Two ball bearings share the bore of a rover's pivot sleeve. Something must hold their outer rings apart and turn with them.

- Bearings: 12 x 21 x 5 mm, with 31 mm between their facing sides.
- The outer rings' side faces reach from 21 mm in diameter down to 18.3 mm; the inner rings are 14.9 mm outside and stand still.
- Sleeve bore: 20.99 mm at its tightest. The part is pushed in from one end, after the first bearing.
- A separate 14 mm spacer between the inner rings lies inside this one. It has a collar at mid-length, 18.6 mm in diameter, and relies on this part for rough centring until the shaft goes in.
- Axial load: under 50 N, from wheels skidding sideways.
- Four a year.

A plain turned tube does this. Its length is the one dimension that matters, 31 mm, with both ends square so that the bearings are not tilted.

The outside is 20.9 mm, so it slides down the 20.99 mm bore without sticking, yet cannot drop out of line with the rings. I bore it to 19 mm. The ends then land wholly on the outer rings' faces and stay 2 mm clear of the inner rings. The smooth bore also gives the inner spacer's collar a wall to centre on, with 0.2 mm of play all round.

That leaves a wall of 0.95 mm and, between the chamfers, an end area of about 34 mm². At 50 N the pressure is about 1.5 MPa, so 6061 bar is ample. Chamfers of 0.2 mm on all edges keep burrs off the bearing faces.

CAD program (CadQuery, mm):

```python
"""Sleeve spacer."""

import cadquery as cq

PIVOT_BEARING = (12, 21, 5, 14.9)  # 6801
PIVOT_BEARING_X = (88, 124)

PIVOT_GAP = PIVOT_BEARING_X[1] - PIVOT_BEARING_X[0] - PIVOT_BEARING[2]
SLEEVE_SPACER_BORE = 19
outer = PIVOT_BEARING[1] - 0.1
edge = 0.2

result = (
    cq.Workplane("XY")
    .circle(outer / 2)
    .circle(SLEEVE_SPACER_BORE / 2)
    .extrude(PIVOT_GAP)
    .edges("%CIRCLE")
    .chamfer(edge)
)
```
